A finger slides this piece to open the lid of a litter box's drum. It moves 5.5 mm across a sunk pocket, 37.1 by 104.6 mm at its floor, with 5.3 mm corners. The floor is 2.4 mm thick and lies 226.3 mm from the drum's axis; the piece's middle, when locked, is 32 mm to the side. The drum's skin, of 240 mm radius at its widest, should run on over the piece, and a cradle leaves 4 mm outside it. Four slots in the floor, 6.6 mm wide, are centred on a grid of 14 by 64 mm, and through them a bolt underneath must be attached. A 6 mm coil spring, halfway along, pushes the piece towards locked with 4 to 9 N. It gets wet; 60,000 a year.

I make it an ABS cap, 31 by 104 mm, so that the pocket's width leaves just the 5.5 mm stroke and 0.3 mm at each side. Its top follows the drum's skin. Walls and roof are 2 mm thick, and the inside is open below for a simple two-part mould.

A wet finger needs an edge to push on. A ridge 80 mm long stands 1.2 mm proud, well within the cradle's 4 mm.

Four 6.2 mm bosses reach down through the slots and end 0.2 mm below the floor. The bolt is screwed against their ends, so the screws can't clamp the floor: together with 0.1 mm under the rim, that leaves 0.3 mm of play and the latch slides freely. Two ribs inside form a 7.2 mm channel that keeps the spring from buckling.

CAD program (CadQuery, mm):

```python
"""Latch."""

from math import cos, radians, sin, tan
import cadquery as cq

DRAFT = 0.6
SMALL_PILOT = 2.3
SMALL_BOSS = 6.2
DRUM_R = 240
SEAM_Y = 10
FRONT_ARCS = [(1105, 6.5), (200, 24), (95, 84)]
REAR_ARCS = [(1225, 6), (180, 20), (62, 78), (220, 88)]
LATCH_X = 32
LATCH_Y = 22
LATCH_W = 31
LATCH_L = 104
LATCH_CORNER = 5
POCKET_FLOOR = 226.3
LATCH_SCREWS = [(LATCH_X + x, LATCH_Y + y) for x in (-7, 7) for y in (-32, 32)]
BOLT_TOP = 223.7
SPRING_D = 6


def sind(angle):
    return sin(radians(angle))


def cosd(angle):
    return cos(radians(angle))


def tand(angle):
    return tan(radians(angle))


def cones(z, spots, d, length, draft=DRAFT):
    """Bosses or core pins: d across at height z, widening by the draft over their length."""
    cone = cq.Solid.makeCone(d / 2, d / 2 + length * tand(draft), length)
    return cq.Workplane("XY", origin=(0, 0, z)).pushPoints(spots).eachpoint(lambda loc: cone.moved(loc), True)


def meridian(way, inset=0):
    """Start, middle and end (r, y) of each arc of the drum's front (-1) or rear (1) half, inset under its skin."""
    r, y, slope, arcs = DRUM_R - inset, SEAM_Y, DRAFT, []
    for radius, end in FRONT_ARCS if way < 0 else REAR_ARCS:
        radius -= inset
        arcs.append([(r - radius * (cosd(slope) - cosd(a)), y + way * radius * (sind(a) - sind(slope))) for a in (slope, (slope + end) / 2, end)])
        (r, y), slope = arcs[-1][-1], end
    return arcs


def barrel(inset):
    """The drum's solid shape, inset under its skin."""
    front, rear = meridian(-1, inset), meridian(1, inset)
    profile = cq.Workplane("XY").moveTo(DRUM_R - inset, SEAM_Y)
    for _, middle, end in front:
        profile = profile.threePointArc(middle, end)
    r, y = rear[-1][-1]
    profile = profile.lineTo(0, front[-1][-1][1]).lineTo(0, y).lineTo(r, y)
    for start, middle, _ in reversed(rear):
        profile = profile.threePointArc(middle, start)
    return profile.close().revolve(360, (0, 0), (0, 1)).rotate((0, 0, 0), (0, 1, 0), 90)


LATCH_UNDER = POCKET_FLOOR + 0.1


def cap(width, length, corner, inset):
    """A drafted block with rounded corners, topped by the drum's shape."""
    outline = cq.Sketch().rect(width, length).vertices().fillet(corner)
    return (
        cq.Workplane("XY", origin=(LATCH_X, LATCH_Y, LATCH_UNDER))
        .placeSketch(outline)
        .extrude(20, taper=DRAFT)
        .intersect(barrel(inset))
    )


def make_latch():
    """A cap that slides in the lid's pocket; its bosses reach through to the bolt."""
    hollow = (
        cap(LATCH_W - 4, LATCH_L - 4, LATCH_CORNER - 2, 2)
        .edges()
        .filter(lambda edge: edge.BoundingBox().zmin > LATCH_UNDER + 1)
        .fillet(1)
    )
    channel = (  # the spring's channel
        cq.Workplane("XY", origin=(LATCH_X, LATCH_Y, LATCH_UNDER))
        .pushPoints([(0, s * (SPRING_D / 2 + 1.2)) for s in (-1, 1)])
        .rect(LATCH_W, 1.2)
        .extrude(20, taper=-DRAFT)
    )
    hollow = hollow.cut(channel)

    ridge = (  # finger ridge
        cq.Workplane("XY", origin=(LATCH_X + LATCH_W / 2 - 5, LATCH_Y, DRUM_R - 6))
        .slot2D(LATCH_L - 24, 3.5, 90)
        .extrude(4, taper=10)
        .intersect(barrel(-1.2))
    )
    bosses = barrel(1).intersect(cones(BOLT_TOP, LATCH_SCREWS, SMALL_BOSS, 20))
    return (
        cap(LATCH_W, LATCH_L, LATCH_CORNER, 0)
        .union(ridge)
        .cut(hollow)
        .union(bosses)
        .cut(cones(BOLT_TOP, LATCH_SCREWS, SMALL_PILOT, 10.5, -0.5))
    )


result = make_latch()
```
